A survey drone's right wing is built from an upper shell and this lower closing piece, glued along the chord plane. Distances are out from the aircraft's centreline and aft of its nose. The shell keeps the wing's leading and trailing edges; the panel fills the opening between them, from 233 to 630 aft at the root and from 625 to 793 at the tip. The outer surface is given: 24 mm deep at the root rib's face, 253 mm out, and 12 mm at the tip, 905 out. Between the halves lie a 14 mm joiner sleeve at 420 aft, out to 480; a 10 mm one at 575, out to 370; an 8 mm spar from 405 out, 437 aft, to 850, 697; its link to the first sleeve; hinge blocks; and the winglet's tenon. The sleeves run level, while the wing rises outward by 2.5°; at 250 out their axes lie 7.1 and 5.1 mm above the chord plane. A servo frame, 72 × 76 mm, is glued in from above, with a 62 × 66 mm cover removed from below. It stands square to the elevon's hinge, its middle 507 out and 586 aft, its underside 9 mm below the chord plane. The elevon's hinge starts at 400 out, 643 aft, swept 14°, and ends at 740 out. At launch a cradle wheel 24 mm wide presses up with 210 N, about 346 out and 610 aft. It lands on gravel; 100 a year.

Bead foam, moulded at 50 g/l, survives gravel and glues to the upper shell over broad faces. The joint is the flat chord plane, so the seats for sleeves, spar and servo frame open upward and the mould opens straight.

Most of the panel is a 5 mm wall. Foam is left solid where something presses or pulls:

- behind 564 mm aft on the inner wing, where the cradle wheel bears;
- round both joiner sleeves;
- round the servo frame;
- in a band 18 mm wide along the spar.

Three ribs, 6 mm thick, at 335, 560 and 700 mm out support the wall between.

The servo frame's seat is 72.4 × 76.4 mm, and the opening below it 63 × 67 mm. That leaves a ledge of nearly 5 mm for glue, and the cover drops out downward. The rear edge is notched 5.2 mm ahead of the hinge line, to let the elevon swing.

CAD program (CadQuery, mm):

```python
"""Right panel, in the wing's own plane: x out from the centreline, y ahead from the nose (so places aft are negative), z up from the chord plane."""

import math
import cadquery as cq

UP = (0, 0, 1)


def sin(angle):
    return math.sin(math.radians(angle))


def cos(angle):
    return math.cos(math.radians(angle))


CHORD_STEPS = (0, 0.01, 0.04, 0.1, 0.2, 0.32, 0.46, 0.6, 0.74, 0.87, 1)
WING_SHAPE = (0, 0.22, 0.46, 0.72, 0.93, 1, 0.93, 0.75, 0.51, 0.26, 0)
HULL_SHAPE = (0, 0.25, 0.51, 0.77, 0.95, 1, 0.97, 0.88, 0.76, 0.59, 0)
EDGE = 1.7  # half of the trailing edge's land
WING_ROWS = [(250, 218, 716, 27, 24, 0, EDGE, 0), (325, 263, 728, 25, 23, 0, EDGE, 0), (400, 308, 746, 23, 21, 0, EDGE, 0), (740, 513, 826, 15, 15, 0, EDGE, 0), (905, 612, 858, 12, 12, 0, EDGE, 0)]
ROOT, TIP, RIB_T, DIHEDRAL = WING_ROWS[0][0], WING_ROWS[-1][0], 3, 2.5
WING_WALL = 5
WING_RIBS = [(335, 410), (560, 800), (700, 800)]
WING_RIB_T = 6
PANEL_EDGE = [(240, 225), (915, 631), (915, 795), (240, 627)]
WING_ROOM = [(235, 237), (860, 613), (860, 740), (382, 620), (382, 564), (235, 564)]
MAIN_JOINER, REAR_JOINER = (420, 12, 480), (575, 8, 370)  # station, tube, reach of its sleeve
SLEEVE_WALL, GLUE = 1, 0.1
SPAR, SPAR_D = [(425, 449), (850, 697)], 8
SPAR_ROOT, LINK_WALL, LINK_WEB = 405, 1.8, 6  # from here to the main sleeve's end a link ties the spar to it
TENON = (TIP - 30, 660, 760, 4)  # inner end, stations, half thickness
ELEVON_FROM = 400
ELEVON_TO = 740
HINGE_S = 643
HINGE_SWEEP = 14
ELEVON_NOSE = 4
HINGE_L = (ELEVON_TO - ELEVON_FROM) / cos(HINGE_SWEEP)
LINK_U = 108
SERVO_V = 88
SERVO_L = 35
SERVO_AT = (LINK_U - 3 - SERVO_L / 2, SERVO_V - 7)
FRAME_AT, FRAME_Z = (SERVO_AT[0] + 3, SERVO_AT[1]), -9
FRAME_SIZE = (72, 76)
COVER_SIZE = (62, 66)

# In a wing's plane: x along the elevon's hinge, y ahead of it.
HINGE = cq.Plane(cq.Location((ELEVON_FROM, -HINGE_S, 0), (0, 0, 1), -HINGE_SWEEP))


def oblong(x0, x1, y0, y1):
    return [(x0, y0), (x1, y0), (x1, y1), (x0, y1)]


def plan(points):
    return [(x, -s) for x, s in points]


def prism(points, z0, z1, plane="XY"):
    return cq.Workplane(plane).workplane(offset=z0).polyline(points).close().extrude(z1 - z0)


def between(rows, x):
    """The row at x, on curves through the given rows that never overshoot them."""
    rates = [[(v - u) / (b[0] - a[0]) for u, v in zip(a, b)] for a, b in zip(rows, rows[1:])]
    slopes = [rates[0], *([2 * p * q / (p + q) if p * q > 0 else 0 for p, q in zip(a, b)] for a, b in zip(rates, rates[1:])), rates[-1]]
    k = max([0] + [i for i in range(len(rows) - 1) if rows[i][0] <= x])
    h = rows[k + 1][0] - rows[k][0]
    t = (x - rows[k][0]) / h
    return [(1 + 2 * t) * (1 - t) ** 2 * a + t * (1 - t) ** 2 * h * p + t * t * (3 - 2 * t) * b + t * t * (t - 1) * h * q for a, b, p, q in zip(rows[k], rows[k + 1], slopes[k], slopes[k + 1])]


def airfoil(row):
    x, front, rear, top, bottom, full, land, z = row
    upper, lower = (
        cq.Edge.makeSpline(
            [cq.Vector(x, -front - t * (rear - front), z + side * (high * (w + full * (h - w)) + land * t * t)) for t, w, h in zip(CHORD_STEPS, WING_SHAPE, HULL_SHAPE)],
            parameters=[math.sqrt(t) for t in CHORD_STEPS],
        )
        for side, high in ((1, top), (-1, bottom))
    )
    return cq.Wire.assembleEdges([upper, cq.Edge.makeLine(upper.endPoint(), lower.endPoint()), lower])


def stations(rows, count):
    return [between(rows, rows[0][0] + (rows[-1][0] - rows[0][0]) * k / count) for k in range(count + 1)]


def lofted(rows, count):
    return cq.Workplane(obj=cq.Solid.makeLoft([airfoil(row) for row in stations(rows, count)]))


def groove(a, b, d):
    """A round seat for a tube from a to b, open upward toward the other half."""
    along = cq.Vector(b) - cq.Vector(a)
    r = d / 2 + GLUE / 2
    return (
        cq.Workplane(cq.Plane(origin=a, xDir=cq.Vector(UP).cross(along), normal=along))
        .moveTo(-r, 12)
        .lineTo(-r, 0)
        .threePointArc((0, -r), (r, 0))
        .lineTo(r, 12)
        .close()
        .extrude(along.Length)
    )


def on_sleeve(joiner, x):
    """A point of a sleeve's axis; the sleeves lie level, the wing is turned up about its root."""
    s, d, _ = joiner
    place = cq.Location((ROOT, 0, 0), (0, 1, 0), DIHEDRAL) * cq.Location((x - ROOT, -s, d / 2 + SLEEVE_WALL + GLUE))
    return place.toTuple()[0]


def on_spar(x):
    (x0, s0), (x1, s1) = SPAR
    return (x, -s0 - (s1 - s0) * (x - x0) / (x1 - x0), 0)


def link_collars(grow=0):
    """In the wing's plane, round the main sleeve and round the spar: both ends, and the bore."""
    _, d, reach = MAIN_JOINER
    x0, x1 = SPAR_ROOT - grow, reach + grow
    return [
        (on_sleeve(MAIN_JOINER, x0), on_sleeve(MAIN_JOINER, x1), d + 2 * SLEEVE_WALL + 0.3),
        (on_spar(x0), on_spar(x1), SPAR_D + 0.3),
    ]


def link_web(grow=0):
    (a, b, _), (c, d, _) = link_collars(grow)
    return [p[:2] for p in (a, b, d, c)]


def wing_room():
    s, d, reach = MAIN_JOINER
    room = prism(plan(WING_ROOM), -60, 1).edges("|Z").fillet(5)
    room = room.cut(prism([(200, -s + d), (reach + 60, -s + d), (reach + 60, -s - 95), (SPAR_ROOT - 10, -s - 32), (SPAR_ROOT - 30, -s - d), (200, -s - d)], -61, 2))

    a, b = (SPAR[0][0], -SPAR[0][1]), (SPAR[1][0] + 60, -SPAR[1][1] - 35)
    width = SPAR_D + 10
    room = room.cut(
        cq.Workplane("XY", origin=((a[0] + b[0]) / 2, (a[1] + b[1]) / 2, -61))
        .slot2D(math.dist(a, b) + width, width, math.degrees(math.atan2(b[1] - a[1], b[0] - a[0])))
        .extrude(63)
    )

    room = room.cut(prism(oblong(FRAME_AT[0] - 42, FRAME_AT[0] + 42, 0, FRAME_AT[1] + 70), -61, 2, HINGE).edges("|Z").fillet(5))
    for x, end in WING_RIBS:
        room = room.cut(prism(oblong(x - WING_RIB_T / 2, x + WING_RIB_T / 2, -end - 5, 0), -61, 2))
    return room


def wing_seats():
    """Seats for sleeves, spar, link, hinge blocks and the winglet's tenon."""
    tenon = prism(oblong(TENON[0] - GLUE, TIP + 5, -TENON[2] - GLUE, -TENON[1] + GLUE), 1, -TENON[3] - GLUE)
    web = prism(link_web(0.2), 1, -LINK_WEB / 2 - GLUE)
    blocks = [prism(oblong(u0, u1, -10.1, 10.1), 1, -5, HINGE) for u0, u1 in ((-15.1, 6), (HINGE_L - 6, HINGE_L + 15.1))]
    sleeves = [groove(on_sleeve(joiner, ROOT - 10), on_sleeve(joiner, joiner[2] + 0.5), joiner[1] + 2 * SLEEVE_WALL) for joiner in (MAIN_JOINER, REAR_JOINER)]
    collars = [groove(a, b, bore + 2 * LINK_WALL + GLUE) for a, b, bore in link_collars(0.4)]
    return [tenon, web, *blocks, *sleeves, *collars, groove(on_spar(SPAR_ROOT + 1), on_spar(SPAR[1][0]), SPAR_D)]


def frame_pocket(size, grow, z0, height):
    return (
        cq.Workplane(HINGE)
        .workplane(offset=z0)
        .center(*FRAME_AT)
        .rect(size[0] + 2 * grow, size[1] + 2 * grow)
        .extrude(height)
        .edges("|Z")
        .fillet(4)
    )


def elevon_bay():
    ahead = (ELEVON_NOSE + 1.2) / cos(HINGE_SWEEP)
    return prism(plan([(ELEVON_FROM, HINGE_S - ahead), (ELEVON_TO, HINGE_S - ahead + HINGE_L * sin(HINGE_SWEEP)), (ELEVON_TO, 880), (ELEVON_FROM, 880)]), -60, 60)


def make_right_panel():
    wing_skin = lofted(WING_ROWS, 9)
    panel = (
        prism(plan(PANEL_EDGE), -60, 0)
        .intersect(prism(oblong(ROOT + RIB_T + 0.1, 1000, -900, 0), -61, 1))
        .intersect(wing_skin)
    )
    room = wing_room().intersect(wing_skin.translate((0, 0, WING_WALL)))
    frame = frame_pocket(FRAME_SIZE, 0.2, FRAME_Z, 12)
    window = frame_pocket(COVER_SIZE, 0.5, FRAME_Z - 39, 40)
    for hollow in (room, frame, *wing_seats(), window, elevon_bay()):
        panel = panel.cut(hollow)
    return panel


result = make_right_panel()
```
